One shaft carries two wheels in the middle of a small plastic gearbox for a toy. Measure along it from the gearbox's middle.

The walls lie from 12.5 to 14 mm on both sides, with 2.1 mm bores. A wheel with a 1.98 mm bore sits from 0.1 to 12.3 and must turn with the shaft, at 50 rpm. A second one, with a 2.1 mm bore, sits from -12.3 to -0.1 and spins freely at 800 rpm. On the first wheel's side a fixed rail passes 17.2 mm from the middle.

The worst load comes when the overload clutch slips: gear teeth then push the first wheel with 23 N at 9.8 mm and 7 N at 6.25 mm, both the same way. The box is greased but not sealed. 200,000 shafts a year.

The bores set the diameter at 2 mm, so the question is whether that is strong enough. The two tooth forces leave 4.8 N at the far bearing, 19.5 mm from the nearer of them, so the shaft bends with 4.8 x 19.5 = 94 N mm. Over a section modulus of 0.785 mm³ that is 120 MPa, which low-carbon steel wire carries.

The shaft is 30 mm long. Each end passes right through its wall and stands out by 1 mm, so the full 1.5 mm of wall carries it, and 2 mm remain to the rail.

It is cut from wire and pointed on a heading machine, with no turning. The points, 0.3 mm long, lead it into the wheels and bores. A light knurl under the fixed wheel carries the torque. The other half stays plain, because the free wheel runs there. Nickel plating keeps rust off in an unsealed box.

The model, in build123d:

```python
"""Gear shaft, along z from the gearbox's middle. Knurled under the fixed wheel, at +z (the knurl is not modelled), and plain where the free wheel runs."""

from build123d import *

SHAFT_D = 2
SHAFT_L = 30


def pin_profile(d, z0, z1):
    r = d / 2
    return [(0, z0), (r - 0.2, z0), (r, z0 + 0.3), (r, z1 - 0.3), (r - 0.2, z1), (0, z1)]


SHAFT_PROFILE = pin_profile(SHAFT_D, -SHAFT_L / 2, SHAFT_L / 2)
points = SHAFT_PROFILE

with BuildPart() as part:
    with BuildSketch(Plane.XZ):
        Polygon(*points, align=None)
    revolve(axis=Axis.Z)

result = part.part
```
